The front frame of a hot-swap drive carrier holds its lever, catch, button and light, and lets cooling air through. Datum: middle of the drive's lower edge at the plug end, z up, all about z 7.5. Behind it, at x 102.5, is a 0.1 mm shield on a 1.0 mm steel wall with vents from y −23.6 to 17.2. The lever turns 55° on a 2 mm pin, 12.8 long, at x 110.3, y −30.5; its hub is 8.4 high. The hub's lower half, z 3.3 to 7.5, carries a claw that reaches 9.8 mm from the pin, toward −y when shut; as the lever opens, it swings back through a window in shield and wall, z 3 to 7.8. A catch turns on a like pin at x 107.05, y 19.8. The button, 9.2 × 10.2 mm, slides at y 29.7. A 9 × 10 × 0.8 mm light board stands at x 106.6, y 11.7. The shield's fingers wrap a space 13 mm high up to x 113.9. The hinge takes 90 N along x, and 50 N on the open lever, 52.5 mm out, has to be stopped, which loads one end of the pin with 440 N. 200,000 a year are needed.

The pin's end decides the material. Seats can be only about 2 mm deep inside a 13 mm sleeve, so 440 N on 2 × 1.9 mm gives 116 MPa. Die-cast zinc yields at about 210 MPa and also fills thin walls. The casting opens along x; the pin seats are then drilled and reamed in line to 1.98 mm, a press fit.

The room behind the lever is about 11 mm high, with walls of 0.9 mm. At both pins it is lower, which leaves ears 2 mm thick for the seats. A shoulder beside the hinge stops the lever at 55°, and a rib takes the fixed leg of its spring. The web behind the lever is open across the vents for the air.

At the right a block 14.2 mm high guides the button in four corners and has a window with 0.15 mm of gap all round. Grooves open to the rear lead the light board to its ledges.

Four 2.4 mm pegs are riveted flush into the steel wall. Two stand right behind the hinge, where the load arrives.

CAD program (CadQuery, mm):

```python
"""Bezel."""

import math

import cadquery as cq

DRIVE_W = 69.85
DRIVE_H = 15
SIDE, MID = DRIVE_W / 2, DRIVE_H / 2
SHEET = 1
INSIDE, BULKHEAD = SIDE + 0.05, 101.4  # the coated drive slips in between the walls
SKIN = INSIDE + SHEET
CLAW_Z = (3, 7.8)
VENT_W = 4.8
VENT_Y = [-21.2 + 6 * k for k in range(7)]
RIVET_D = 2.4
PEG_PLAY = 0.2
SINK = 0.5
RIVETS = [(-28.5, 10.9), (-26.2, 4.1), (20, 4.1), (20, 10.9)]  # the near pair stands right behind the hinge
FOIL = 0.1
STRAP_X = (105.7, 112.2)
PANEL_X = BULKHEAD + SHEET
BACK, LIP, FRONT = PANEL_X + FOIL, 113.9, 116.6
BEZEL_H, SLEEVE_H, ROOM_H = 14.2, 13, 10.8
EARS_H, EAR_Y, PAD_X, PAD_Y = 8.5, -25.3, 109.4, 6  # the room is lower at both pins, whose seats are 2 deep
SLEEVE_Y, BLOCK_Y, BLOCK_X = (-32.2, 35.5), (22.3, 38.3), 106.6
HINGE, KNUCKLE_R, SWING = (110.3, -30.5), 4.3, 55
HUB_R = 3.2
STOP_ROOT, STOP_NOSE = [
    cq.Vector((cq.Location((*HINGE, 0), (0, 0, 1), -SWING) * cq.Location((-HUB_R, -reach, 0))).toTuple()[0])
    for reach in (5.9, 4.4)
]
LENS_Y = 11.7
BUTTON_Y = 29.7
BUTTON_W = 9.2
BUTTON_H = 10.2
WEB = 104.6
PIN_SEAT = 1.98
WIRE = 0.5
COIL_R = 2.2
FIXED_LEG = 4.5
COIL_OUT = COIL_R + WIRE / 2
PIVOT = (WEB + COIL_OUT, 19.8)
SMALL_BOARD_T = 0.8
LIGHT_BOARD = (9, 10)
LIGHT_X = 106.6


def span(x, y0, y1, z0, z1):
    """A rectangle across the x axis, by its limits."""
    return cq.Workplane("YZ", origin=(x, (y0 + y1) / 2, (z0 + z1) / 2)).rect(y1 - y0, z1 - z0)


def make_peg(diameter, grip, staked):
    """A peg along +z through the chassis; staked, it fills the countersink."""
    hole = (diameter + PEG_PLAY) / 2
    if staked:
        return (
            cq.Workplane("XZ")
            .polyline([
                (0, 0), (diameter / 2, 0), (diameter / 2, grip - SINK),
                (hole, grip - SINK), (hole + SINK, grip), (0, grip),
            ])
            .close()
            .revolve(360, (0, 0, 0), (0, 1, 0))
        )
    head = SINK * (hole ** 2 + hole * SINK + SINK ** 2 / 3) / (diameter / 2) ** 2  # the length of peg that makes the head
    return cq.Workplane("XY").circle(diameter / 2).extrude(grip - SINK + head)


def bezel_sleeve():
    """The drafted bar under the shield that the sleeve and the hinge's knuckles are cut from."""
    return (
        span(LIP + 1, -SKIN - 2, SLEEVE_Y[1], MID - SLEEVE_H / 2, MID + SLEEVE_H / 2)
        .extrude(BACK - LIP - 1, taper=0.6)
    )


def bezel_mouth():
    """The room behind the lever, open to the front and the near side; ears at the hinge and pads at the catch make it lower."""
    mouth = cq.Workplane("XY")
    for near, far, height, floor in (
        (-SKIN - 1, BLOCK_Y[0], EARS_H, WEB),
        (EAR_Y, PAD_Y, ROOM_H, WEB),
        (EAR_Y, BLOCK_Y[0], ROOM_H, PAD_X),
    ):
        mouth = mouth.union(
            span(FRONT, near, far, MID - height / 2 - 0.2, MID + height / 2 + 0.2)
            .extrude(floor - FRONT, taper=1)
        )
    return mouth


def bezel_pockets():
    """Open to the rear: a notch in each knuckle; and the grooves that lead the light board to its ledges."""
    notches = (
        cq.Workplane("YZ", origin=(BACK, 0, 0))
        .pushPoints([(HINGE[1] - 2.9, MID + side * SLEEVE_H / 2) for side in (-1, 1)])
        .rect(1.8, 1.3)
        .extrude(HINGE[0] - 2.2 - BACK, taper=1)
    )
    grooves = (
        cq.Workplane("YZ", origin=(BACK, LENS_Y, MID))
        .rect(LIGHT_BOARD[0] + 0.5, LIGHT_BOARD[1] + 0.5)
        .extrude(LIGHT_X + SMALL_BOARD_T - BACK, taper=1)
    )
    return notches.union(grooves)


def button_window(grow=0):
    """The outline of the button's window, widened all round."""
    return (
        cq.Sketch()
        .rect(BUTTON_W + 0.3 + 2 * grow, BUTTON_H + 0.3 + 2 * grow)
        .vertices()
        .fillet(0.7 + grow)
    )


staked = True
machined = True

low, high = MID - EARS_H / 2, MID + EARS_H / 2

outline = (
    cq.Workplane("XY")
    .polyline([
        (BACK, SLEEVE_Y[0] + 0.1), (STRAP_X[0], SLEEVE_Y[0]), (STRAP_X[0] + 0.1, -35.2),
        (HINGE[0], HINGE[1] - KNUCKLE_R), (LIP, HINGE[1]), (LIP, SKIN), (BACK, SKIN),
    ])
    .close()
    .extrude(DRIVE_H)
    .union(cq.Workplane("XY").center(*HINGE).circle(KNUCKLE_R).extrude(DRIVE_H))
)
bezel = bezel_sleeve().faces("<X").edges("|Y").chamfer(0.4).intersect(outline)

# button block
bezel = bezel.union(
    span(LIP, *BLOCK_Y, MID - BEZEL_H / 2, MID + BEZEL_H / 2).extrude(FRONT - LIP, taper=1)
)
bezel = bezel.faces(">X").edges(">Y").fillet(1.3)
bezel = bezel.union(
    span(LIP, SLEEVE_Y[1] - 0.2, BLOCK_Y[1], MID - BEZEL_H / 2, MID + BEZEL_H / 2)
    .extrude(BLOCK_X - LIP, taper=0.6)
)
bezel = bezel.cut(bezel_mouth()).cut(bezel_pockets())

# room for the catch and the button's flanges
bezel = bezel.cut(
    span(BACK, BLOCK_Y[0] - 0.3, BLOCK_Y[1] - 1.3, low - 0.1, high + 0.1).extrude(LIP - BACK, taper=1)
)

# the button's window; behind it, four corners guide the button's whole length
window = cq.Workplane("YZ", origin=(LIP, BUTTON_Y, MID))
flare = (LIP - BACK) * math.tan(math.radians(1))
bezel = bezel.cut(window.placeSketch(button_window()).extrude(FRONT - LIP))
bezel = bezel.cut(
    window.placeSketch(
        button_window(), button_window(flare).moved(cq.Location((0, 0, BACK - LIP)))
    ).loft()
)

# shoulder that stops the open lever
bezel = bezel.union(
    cq.Workplane("XY", origin=(0, 0, low - 0.2))
    .polyline([
        (STOP_ROOT.x, STOP_ROOT.y), (STOP_NOSE.x, STOP_NOSE.y),
        (STOP_NOSE.x, STOP_NOSE.y + 3), (STOP_ROOT.x, STOP_NOSE.y + 3.1),
    ])
    .close()
    .extrude(CLAW_Z[1] - low + 0.2)
)

# room for the claw
bezel = bezel.cut(
    cq.Workplane("XY", origin=(0, 0, low - 0.1))
    .polyline([
        (BACK, HINGE[1] + 0.5), (BACK, -SKIN), (STOP_NOSE.x, -SKIN),
        (STOP_NOSE.x, STOP_NOSE.y), (STOP_ROOT.x, STOP_ROOT.y),
    ])
    .close()
    .extrude(CLAW_Z[1] - low + 0.1)
)

# way through the web for the air
for far, height in ((PAD_Y - 0.3, ROOM_H), (VENT_Y[-1] + VENT_W / 2 + 0.6, EARS_H)):
    bezel = bezel.cut(
        span(BACK, VENT_Y[0] - VENT_W / 2 - 0.4, far, MID - height / 2, MID + height / 2)
        .extrude(WEB - BACK, taper=3)
    )

# rib that takes the lever spring's leg
bezel = bezel.union(
    span(WEB, HINGE[1] + FIXED_LEG - 1, EAR_Y - 0.2, low - 0.4, high + 0.4)
    .extrude(HINGE[0] - COIL_OUT - WEB, taper=2)
)

if machined:
    bezel = bezel.cut(
        cq.Workplane("XY").pushPoints([HINGE, PIVOT]).circle(PIN_SEAT / 2).extrude(DRIVE_H)
    )

peg = make_peg(RIVET_D, BACK - BULKHEAD, staked).rotate((0, 0, 0), (0, 1, 0), -90)
for y, z in RIVETS:
    bezel = bezel.union(peg.translate((BACK, y, z)))

result = bezel
```
